If a robot's shoulder overruns, a steel dog on the moving link must be caught before it hits the fixed ring. This part lies between them, one for each direction, so 600 are needed a year. The datum is the face of a 5 mm high lug on the ring; the dog must be met 32 mm from it, squarely. Only 6 mm lies between ring and moving link; the dog stands 5 mm out from the link, 1 mm short of the ring. The ring has an M4 thread, entered from outside, 8.5 mm from the lug and 4.5 mm below the ring's face, in a notch 17 mm long and 9.3 mm deep. The lug's face reaches 7 mm out from the notch's back wall, which the thread enters. The drive's peak and the arm's weight press with 3.8 kN, which must leave no mark. A full-speed run brings 29 J, and the force should stay below 7 kN. Replacement after such a run is acceptable, from outside.

A spring or rubber block that takes 29 J would not fit a 6 mm gap, so I let metal yield. The part is a bar of soft 1050-H14, cut by laser from 7.94 mm plate. It is 32 mm long to fill the space from lug to dog, and 5 mm high, which leaves 1 mm to the moving link.

Its section is 5 × 7.94 = 39.7 mm². At about 105 MPa it yields from 4.2 kN, just above the 3.8 kN that it must bear. As it shortens it thickens, and the force rises to an estimated 6.7 kN. At a mean of 5.5 kN, 29 J takes 5.3 mm. This is still to be tried.

The bar's ends need more cover than the dog and the lug of the brief give them. A dog that stands out 5 mm covers only the upper 4 mm of the tip (31.8 mm²), and the lug covers only 7 mm of the heel's width (35 mm²), so the ends yield from 3.3 and 3.7 kN and 3.8 kN marks them. I therefore ask the dog's designer to let it stand out 5.7 mm, which leaves 0.3 mm to the ring, and the ring's designer to set the notch's back wall 0.6 mm deeper into the ring. The dog then covers 4.7 × 7.94 = 37.3 mm² and the lug 7.6 × 5 = 38 mm², which at 105 MPa hold 3.9 and 4.0 kN. The bar fits both changes as it is, but until both are made, its ends miss the 3.8 kN. The temper itself promises only 85 MPa, so a bar from each plate must first be pressed between flat jaws with 4.1 kN and stay unmarked. That is 103 MPa on its full ends; 3.8 kN on the 37.3 mm² that the dog will then cover is 102 MPa.

A tab, 10 × 9 mm, reaches down into the notch for the M4 screw. Its hole is Ø5.5, so the heel can shift a little as the bar is crushed, and the hole lies wholly below the bar's loaded section.

The model, in build123d:

```python
"""Stop buffer. A bar of soft aluminium that the drive link's dog upsets against a lug. It must bear the drive's peak and the arm's weight (3.8 kN); its full section yields from 4.2 kN,
and its ends from 3.9 kN, with a dog that stands out 5.7 mm and the notch's back wall 0.6 mm deeper in the ring.
A run at full speed with 3 kg (29 J with rotor and fall) shortens it by 5.3 mm under 6.7 kN. It is then renewed from outside; the wide hole lets its heel give too.
x runs from the lug to the dog, and y from the ring's face to the moving link. The origin is midway along the bar: the lug's face is at x = -16."""

from build123d import *

BUFFER = (32, 5, 7.94)
BUFFER_TAB = (10, 9)
BUFFER_HEEL = 3.5
BUFFER_HOLE = 5.5
UNDER = (Align.CENTER, Align.CENTER, Align.MAX)


def holes(places, d, depth):
    with Locations(*places):
        Cylinder(d / 2, depth, align=UNDER, mode=Mode.SUBTRACT)


TAB_MID = BUFFER_HEEL + (BUFFER_TAB[0] - BUFFER[0]) / 2
BUFFER_HOLE_SPOT = Pos(TAB_MID, -BUFFER_TAB[1] / 2, BUFFER[2] / 2)

with BuildPart() as buffer:
    with BuildSketch():
        Rectangle(*BUFFER[:2], align=(Align.CENTER, Align.MIN))
        with Locations((TAB_MID, 0)):
            Rectangle(*BUFFER_TAB, align=(Align.CENTER, Align.MAX))
        fillet(vertices().group_by(Axis.Y)[0], 2)
    extrude(amount=BUFFER[2] / 2, both=True)
    holes([BUFFER_HOLE_SPOT], BUFFER_HOLE, BUFFER[2])

result = buffer.part
```
